- Holds one hub-motor wheel under the steel chassis of a 182 kg robot.
- Datum: wheel axis, 82.5 mm above the floor; y forward. The chassis underside is 88.5 mm above the axis.
- Motor shaft: 16 mm, with two flats 13 mm apart, standing 20 mm inboard from its shoulder. An M16 × 1.5 nut, 8 mm high, and a 3 mm washer, 30 mm across, clamp it.
- The tyre's middle is 35 mm outboard of the shoulder.
- Loads: 900 N up at the tyre, 23 N·m about the axis.
- A second job: a swinging arm, 5 mm thick, must be stopped by an upright edge 84 mm behind the axis. At its lowest, the arm's underside there is 34 mm below the axis.
- Fitters change wheels from below, with the motor's cable still in its shaft.
- Wet floor, detergent. 600 a year.

Changing a wheel with its cable attached rules out a closed hole, so the shaft sits in a 13.3 mm slot that is open at the bottom. The robot's weight presses the shaft into the slot's round top, and the slot's sides hold the flats.

Those flats set the thickness. They are 9.3 mm long, so 23 N·m gives an edge pressure of 23,000 / (8 × 9.3²/6) = 199 MPa in 8 mm plate. In 5 mm it would be 319 MPa, close to the yield of S355. The nut's clamping is a bonus. Plate, washer and nut add up to 19 mm on the 20 mm shaft.

The tyre's 900 N acts 39 mm from the plate's middle, which makes 35 N·m. Even if only a strip as wide as the washer, 30 mm, carried it up to the chassis, the stress would be 110 MPa.

The rear edge is straight to 32.5 mm below the axis, where its 2 mm corner begins, so it still meets the upper 3.5 mm of the arm at its lowest. The plate widens to 144 mm at the chassis for a long weld. It is flat, laser cut, tumbled and powder coated, and fits either side.

The model, in OpenSCAD:

```openscad
// Wheel bracket. The hub motor's flats sit in a slot, which takes its torque and lets the wheel drop out.
// z = 0 is the floor, 82.5 mm under the wheel's axis.

$fn = 96;
eps = 0.01;

CHASSIS_Z = 171;  // underside
WHEEL_D = 165;
HUB_SHAFT = 16;
HUB_FLATS = 13;
FORK_T = 8;
AXLE_Z = WHEEL_D / 2;
HORN_Y = -84;

play = 0.3;
low = 48;

horn_r = 2;
foot_y = 36;
foot_r = 10;
top_y = 60;

// Side view, drawn in (y, z).
module outline() {
    slope = atan2(CHASSIS_Z - low, top_y - foot_y);
    hull() {
        translate([HORN_Y + horn_r, low + horn_r]) circle(horn_r);
        translate([foot_y - foot_r * tan(slope / 2), low + foot_r]) circle(foot_r);
        polygon([[HORN_Y, CHASSIS_Z], [HORN_Y, low + horn_r], [top_y, CHASSIS_Z]]);
    }
}

module hub_shaft_section(play) {
    intersection() {
        circle(d = HUB_SHAFT + play);
        square([HUB_FLATS + play, 30], center = true);
    }
}

rotate([90, 0, 90])
    linear_extrude(FORK_T)
        difference() {
            outline();
            translate([0, AXLE_Z]) hub_shaft_section(play);
            translate([-(HUB_FLATS + play) / 2, low - eps])
                square([HUB_FLATS + play, AXLE_Z - low + eps]);
        }
```
